Under the nose of a small toy drone sits a camera, 6.5 mm square and 3.4 mm deep, with a lens 4.4 mm across that stands out 1.1 mm; this part holds it square, takes the knocks when the drone flies into something that passes between its guard rings or under them, and should look like a cluster of several lenses. It mounts on two bosses 10.2 mm apart, 3.4 mm behind the hull's front face, with 1.1 mm pilot holes for 1.4 mm screws; the hull is open in front, and its front face leans back 0.2 mm toward the floor. From the level of the boss tops, the lens axis is 3.4 mm down on the centreline, the nose's lower edge is 2.3 mm up and overhangs the hull by 7 mm, and on both sides lie guard rings whose undersides are 2.0 mm down and whose edges come within 8 mm of the centreline. Yearly need: 100,000.

The guard rings decide the outline. Between them there are only 16 mm, so the upper part is a brow 15.2 mm wide. Below them the housing can spread, and there it becomes a bar 21.2 mm wide with round ends, about 0.2 mm under the rings.

It is a shell of black ABS with 1.1 mm walls, 5.3 mm deep, which takes the whole camera ahead of the hull. The lens looks through a 4.6 mm hole in a raised bezel, and two ribs 6.6 mm apart keep the camera square, and glue keeps it from sliding out at the back. Four dummy lenses beside it are part of the same face.

Two ears, 1.2 mm thick, run from the front wall along the roof and back onto the bosses. A knock at the lens passes 4 mm below them and bends them a little, until the housing's lower back edge meets the hull, 0.2 mm behind it, which takes the rest. Injection moulding draws the part along the lens axis; the ears and their upright holes need one slide from above.

The part in CadQuery (millimetres):

```python
"""Camera housing, in the drone's axes: the nose points to -y and z is up.
The boss tops lie at z = 29.2, the hull's front face at y = -41 and, at its floor, at y = -40.8."""

from math import radians, tan
import cadquery as cq

WALL, PLATE = 0.9, 1  # from the front face to the ears' ends, and the thickness of the ribs
CLEAR_D = 1.6
EYE_OUT = 3.6
NOSE_LOW = 31.5
BOW = [(-41, 7.4, 8.4, 8.7, 21), (-39, 7.8, 8.9, 9.2, 21), (-35, 8.9, 10.2, 10.5, 21), (-29, 11.4, 12.6, 13, 21),
       (-23, 14.4, 15.7, 16.4, 21.4), (-17, 14.6, 16, 17.2, 22.8), (-10, 13.2, 14.6, 17.2, 24.1),
       (-3, 12.2, 12.7, 16, 24.4), (1, 12.1, 12.4, 15.4, 24.4), (3, 12.1, 12.35, 15.1, 24.4)]
HOUSING_FRONT, HOUSING_BACK, HOUSING_WALL = -46.3, BOW[0][0], 1.1
BAR_HALF, BAR_H, BAR_Z, BROW_HALF = 10.6, 6.2, 23.9, 7.6
LENS_Z, LENS_D, EYE_D = 25.8, 4.4, 3.8
UPPER_EYE = (5.2, 28.6)
CAMERA_W = 6.5
CAMERA_SCREW, CAMERA_EAR, CAMERA_EAR_T = (5.1, -37.6), 29.2, 1.2  # the ears run into the housing's roof


def both(x, y):
    return [(x, y), (-x, y)]


def post(d, height, draft, places):
    """Round bosses on the front face, d across at their tops; they widen toward the face."""
    return (
        cq.Workplane("XZ", origin=(0, HOUSING_FRONT, 0))
        .pushPoints(places)
        .circle(d / 2 + height * tan(radians(draft)))
        .extrude(height, taper=draft)
    )


def housing_block(inset, depth):
    """The camera housing from the front: a bar with round ends under a narrower brow."""
    bar = (
        cq.Workplane("XZ", origin=(0, HOUSING_BACK, BAR_Z))
        .slot2D(2 * (BAR_HALF - inset), BAR_H - 2 * inset)
        .extrude(depth, taper=1)
    )
    brow_outline = (
        cq.Sketch()
        .rect(2 * (BROW_HALF - inset), NOSE_LOW - 0.05 - BAR_Z - 2 * inset)
        .vertices()
        .fillet(1.8 - inset)
    )
    brow = (
        cq.Workplane("XZ", origin=(0, HOUSING_BACK, (BAR_Z + NOSE_LOW - 0.05) / 2))
        .placeSketch(brow_outline)
        .extrude(depth, taper=1)
    )
    return bar.union(brow)


depth = HOUSING_BACK - HOUSING_FRONT
housing = housing_block(0, depth).faces("<Y").edges().fillet(0.8)
housing = housing.cut(housing_block(HOUSING_WALL, depth - HOUSING_WALL))

# bezel of the lens, and the dummy lenses beside it
for places, d in (([(0, LENS_Z)], LENS_D + 2.2), (both(BAR_HALF - BAR_H / 2, BAR_Z), EYE_D), (both(*UPPER_EYE), EYE_D - 0.8)):
    housing = housing.union(post(d, 0.5, 5, places).edges("<Y").fillet(0.35))
housing = housing.cut(
    cq.Workplane("XZ", origin=(0, HOUSING_FRONT, LENS_Z)).circle(LENS_D / 2 + 0.1).extrude(2, both=True)
)

# two ribs hold the camera square
rib_x = (CAMERA_W + PLATE) / 2 + 0.05
rib_z = (BAR_Z - BAR_H / 2 + NOSE_LOW) / 2
ribs = (
    cq.Workplane("ZX", origin=(0, HOUSING_FRONT + HOUSING_WALL - 0.1, 0))
    .pushPoints([(rib_z, rib_x), (rib_z, -rib_x)])
    .rect(NOSE_LOW - BAR_Z + BAR_H / 2 - HOUSING_WALL, PLATE)
    .extrude(2.6, taper=0.6)
)

# ears onto the hull's bosses
ear_length = CAMERA_SCREW[1] - HOUSING_FRONT - WALL
ears = (
    cq.Workplane("XY", origin=(0, 0, CAMERA_EAR))
    .pushPoints(both(*CAMERA_SCREW))
    .circle(EYE_OUT / 2)
    .extrude(CAMERA_EAR_T)
    .pushPoints(both(CAMERA_SCREW[0], CAMERA_SCREW[1] - ear_length / 2))
    .rect(EYE_OUT, ear_length)
    .extrude(CAMERA_EAR_T)
    .pushPoints(both(*CAMERA_SCREW))
    .circle(CLEAR_D / 2)
    .cutBlind(CAMERA_EAR_T)
)

result = housing.union(ribs).union(ears)
```
